- Passes a small motor's torque to the first wheel of a servo's gear train: 9 mN m at stall, 17,300 rpm unloaded.
- Datum: the motor's front face, upward.
- Shaft: 1.5 mm across, with a flat 0.6 from its axis between 1.2 and 3.8, where the shaft ends.
- Wheel: 60 teeth, module 0.25, 20 degrees, shift -0.4, tip 15.3, at 8.8 centres, from 2.5 to 3.5. Reduction 6:1.
- The wheel is already in place when the motor is pushed up from below.
- Surroundings: a fixed bore 3.9 across, closed at 4.45.
- The motor may reach 90 °C.
- 200,000 a year.

Ten teeth give the 6:1. A shift of +0.45 keeps them clear of undercut, whose limit is (17 - 10) / 17 = 0.41. The tip is 3.2, which leaves 0.35 to the bore around it.

The tooth load is 0.009 / 0.00125 = 7 N, or about 96 MPa at the root. Brass carries that, and it can be bought as drawn pinion wire, so the teeth need no cutting: each piece is drilled, parted off and broached.

Between the 2.1 root and the bore only 0.3 of metal is left, too little for a press fit. The D-shaped bore therefore has 0.02 of room for retaining compound. The flat drives the pinion, and its lower end seats it.

The length of 2.6 fills the flat. The top 0.3 is chamfered, which eases the teeth into the wheel's gaps as the motor rises, and full teeth still cover the wheel's whole face. The chamfer does not do it alone: it leaves the top with a radius of 1.31, and the wheel's tips come to 8.8 - 7.65 = 1.15 from the axis, so tooth ends can still meet over 0.16. The wheel is then turned slightly until they slip in; the motor must not be forced up.

CAD program (FreeCAD, mm):

```python
"""Motor pinion. z = 0 is its lower end, 1.2 above the motor's front face."""

import math
import FreeCAD as App
import Part
from FreeCAD import Vector


class Teeth:
    def __init__(self, module, count, shift, tip_d):
        self.module = module
        self.count = count
        self.shift = shift
        self.tip_d = tip_d

    @property
    def root_d(self):
        return self.module * (self.count - 2.5 + 2 * self.shift)


pressure_angle, backlash = 20, 0.02
motor_teeth = Teeth(0.25, 10, 0.45, 3.2)
motor_pinion_l = 2.6
motor_pinion_chamfer = 0.3
motor_shaft_d, motor_flat, retainer_play = 1.5, 0.6, 0.02  # the flat, from the axis, drives the pinion, and its end seats it


def polar(r, angle):
    return Vector(r * math.cos(angle), r * math.sin(angle), 0)


def half_tooth(teeth, r):
    """Half the angle that an involute tooth takes up at radius r."""
    alpha = math.radians(pressure_angle)
    pitch_r = teeth.module * teeth.count / 2
    thickness = teeth.module * (math.pi / 2 + 2 * teeth.shift * math.tan(alpha)) - backlash
    beta = math.acos(min(1, pitch_r * math.cos(alpha) / r))
    return thickness / (2 * pitch_r) + math.tan(alpha) - alpha - math.tan(beta) + beta


def spline(points):
    curve = Part.BSplineCurve()
    curve.interpolate(points)
    return curve.toShape()


def gear_outline(teeth):
    """Involute teeth with rounded roots, one tooth on +x."""
    foot, tip, pitch = teeth.root_d / 2 + teeth.module / 4, teeth.tip_d / 2, 2 * math.pi / teeth.count
    radii = [foot + (tip - foot) * k / 5 for k in range(6)]
    edges = []
    for k in range(teeth.count):
        rise, fall = ([polar(r, k * pitch + side * half_tooth(teeth, r)) for r in radii] for side in (-1, 1))
        edges += [
            spline(rise),
            Part.Arc(rise[-1], polar(tip, k * pitch), fall[-1]).toShape(),
            spline(fall[::-1]),
            Part.Arc(fall[0], polar(teeth.root_d / 2, (k + 0.5) * pitch), polar(foot, (k + 1) * pitch - half_tooth(teeth, foot))).toShape(),
        ]
    return Part.Face(Part.Wire(edges))


def flatted_bore(length):
    """The motor shaft's section, with room for the retaining compound."""
    r = (motor_shaft_d + retainer_play) / 2
    flat = motor_flat + retainer_play / 2
    return Part.makeCylinder(r, length).common(Part.makeBox(flat + 2 * r, 4 * r, length, Vector(-2 * r, -2 * r, 0)))


tip, top, c = motor_teeth.tip_d + 0.02, motor_pinion_l, motor_pinion_chamfer
blank = Part.makeCylinder(tip / 2, top - c).fuse(Part.makeCone(tip / 2, tip / 2 - c, c, Vector(0, 0, top - c)))
blank = blank.rotated(Vector(0, 0, 0), Vector(0, 0, 1), 90)  # the seam falls between two teeth
pinion = gear_outline(motor_teeth).extrude(Vector(0, 0, top)).common(blank)
pinion = pinion.cut(flatted_bore(top))

result = pinion
Part.show(result)
```
